In the roll drive of a robot's forearm, a motor pinion with 24 teeth of module 1 must turn a parallel 12 mm shaft, 30 mm away, at two thirds of its speed, with peaks of 4.8 N m at the shaft and up to 3,360 rpm. Heights count from the face of the shaft's upper bearing, whose inner ring is 19.5 mm across: a fixed keeper plate with a 25 mm hole surrounds the shaft up to 5.2 mm, the pinion's teeth run from 6.5 to 18 mm, a 4 mm key stands 1.5 mm proud from 1 to 11 mm, and the shaft ends at 12 mm with an M4 thread for a screw and a 16 mm washer, 3 mm thick. That screw must also clamp the bearing's inner ring through the wheel; the drive is lubricated, and a year's output takes 1,000 wheels.

The ratio and the centres fix 36 teeth. The peak tooth force is 4.8/0.018 = 267 N, which a 9.5 mm rim carries at about 75 MPa. I keep the same case-hardening steel as for a pinion, since the flanks run fast against hard teeth.

A 19 mm boss, 6 mm long, lifts the rim 0.8 mm clear of the keeper plate and presses only on the bearing's inner ring. At the other end the washer lies flush in a recess 17 mm across and 3 mm deep, so the wheel stays short. The recess floor is 0.5 mm beyond the shaft's end, and the screw clamps the wheel and not the shaft.

The recess is also wider than the keyway, so a broach can pass right through. The thinnest place is the boss at the keyway's corners, at 1.45 mm. The wheel is turned, broached, hobbed and hardened, and its bore is ground last.

CAD program (CadQuery, mm):

```python
"""J4 wheel, on the shaft of the forearm's roll drive. The bearing's face, from which the brief counts heights, lies at z = 102."""

import math
import cadquery as cq

BACKLASH = 0.06  # of the module, on each gear


def polar(radius, angle):
    return radius * math.cos(math.radians(angle)), radius * math.sin(math.radians(angle))


def tooth_gaps(m, z, z0, z1):
    """The ring of metal that a 20 degree hob takes from a blank; a tooth stands on +x."""
    base, root, tip = m * z / 2 * math.cos(math.radians(20)), m * (z / 2 - 1.25), m * (z / 2 + 1.1)
    foot = max(base, root)
    middle = (foot + tip) / 2

    def involute(r):
        return math.degrees(math.sqrt((r / base) ** 2 - 1) - math.acos(base / r)) if r > base else 0

    def spot(r, side, tooth):
        half = math.degrees((math.pi / 2 - BACKLASH) / z) + involute(m * z / 2) - involute(r)
        return polar(r, 360 * tooth / z + side * half)

    ring = cq.Workplane("XY", origin=(0, 0, z0)).circle(tip + m).moveTo(*spot(root, 1, -1))
    for k in range(z):
        ring = ring.lineTo(*spot(root, -1, k))
        if foot > root:
            ring = ring.lineTo(*spot(foot, -1, k))
        ring = (
            ring.threePointArc(spot(middle, -1, k), spot(tip, -1, k))
            .lineTo(*spot(tip, 1, k))
            .threePointArc(spot(middle, 1, k), spot(foot, 1, k))
        )
        if foot > root:
            ring = ring.lineTo(*spot(root, 1, k))
    return ring.close().extrude(z1 - z0)


END_WASHER_T = 3
J4_TOP = 102
MODULE, TEETH, Z0, Z1 = 1, 36, 108, 117.5
J4_WHEEL_SEAT = Z1 - END_WASHER_T
SHAFT, KEY_WIDTH, KEY_HEIGHT, KEY_SUNK = 12, 4, 4, 2.5  # DIN 6885 A
KEYWAY_TOP = SHAFT / 2 - KEY_SUNK + KEY_HEIGHT + 0.3
EDGE = 0.3  # lead-in chamfer

bore_r, hub_r, washer_r = SHAFT / 2, 19 / 2, 17 / 2
tip_r = MODULE * (TEETH + 2) / 2

profile = [
    (bore_r + EDGE, J4_TOP),
    (hub_r - EDGE, J4_TOP),
    (hub_r, J4_TOP + EDGE),
    (hub_r, Z0),
    (tip_r - EDGE, Z0),
    (tip_r, Z0 + EDGE),
    (tip_r, Z1 - EDGE),
    (tip_r - EDGE, Z1),
    (washer_r + EDGE, Z1),
    (washer_r, Z1 - EDGE),
    (washer_r, J4_WHEEL_SEAT),
    (bore_r + EDGE, J4_WHEEL_SEAT),
    (bore_r, J4_WHEEL_SEAT - EDGE),
    (bore_r, J4_TOP + EDGE),
]

keyway = cq.Workplane("XY", origin=(0, 0, J4_TOP)).box(
    KEYWAY_TOP, KEY_WIDTH, J4_WHEEL_SEAT - J4_TOP, centered=(False, True, False)
)

result = (
    cq.Workplane("XZ")
    .polyline(profile)
    .close()
    .revolve(360, (0, 0), (0, 1))
    .cut(tooth_gaps(MODULE, TEETH, Z0, Z1))
    .cut(keyway)
)
```
